- Carries the electronics inside a spraying drone's body, above its power board.
- Datum: body centre, x to the right, y to the rear.
- Stands on four pillars with M3 threads at (±22, ±54).
- Units, stuck on by adhesive pads 6 mm smaller each way than their cases: flight controller 46 × 73 mm, 90 g, at the centre; power module 44 × 36 mm, 45 g, at y = 96; receiver 40 × 28 mm, 18 g, at y = −94.
- Cables need tying down near (±21, ±68).
- Ribs of the arm clamps stand at this level with their nearest corners at (±26.6, ±106.5).
- It goes in from above through a round opening of 256 mm.
- Motion: rotor vibration, up to 103 turns a second. The controller holds the gyros.
- 3,000 a year.

Gyros want a stiff base, and three units in a row want a long one. A single plate of 2.5 mm aluminium 5052-H32, 56 × 236 mm, carries them all and spreads their heat. It is laser cut, deburred so that no edge cuts a wire, and anodised.

Square corners at (28, 118) would run into the clamp ribs. A 24 mm corner radius clears them by nearly 2 mm. The power module's case then overhangs the rounded corners by about 2 mm, but its smaller pad still lies wholly on the plate. The length also passes the 256 mm opening with room to spare.

Four 3.4 mm holes match the pillars. At each of the four tie points, (±21, ±68), is a pair of slots, 3 × 6 mm and 6 mm apart, so a tie loops through the plate and needs no separate clip.

CAD program (CadQuery, mm):

```python
"""Controller deck."""

import cadquery as cq

M3_CLEAR = 3.4
POSTS = [(x, y) for x in (-22, 22) for y in (-54, 54)]
DECK_T = 2.5
DECK_SIZE = (56, 236)
DECK_TIE, DECK_CORNER = (21, 68), 24  # the corners clear the root clamps' ribs

TIE_SLOTS = [
    (x + dx, y)
    for x in (-DECK_TIE[0], DECK_TIE[0])
    for y in (-DECK_TIE[1], DECK_TIE[1])
    for dx in (-3, 3)
]

deck = (
    cq.Workplane("XY")
    .box(*DECK_SIZE, DECK_T, centered=(True, True, False))
    .edges("|Z")
    .fillet(DECK_CORNER)
    .faces(">Z")
    .workplane(origin=(0, 0, 0))
    .pushPoints(POSTS)
    .hole(M3_CLEAR)
    .faces(">Z")
    .workplane(origin=(0, 0, 0))
    .pushPoints(TIE_SLOTS)
    .slot2D(6, 3, 90)  # for cable ties
    .cutThruAll()
)

result = deck
```
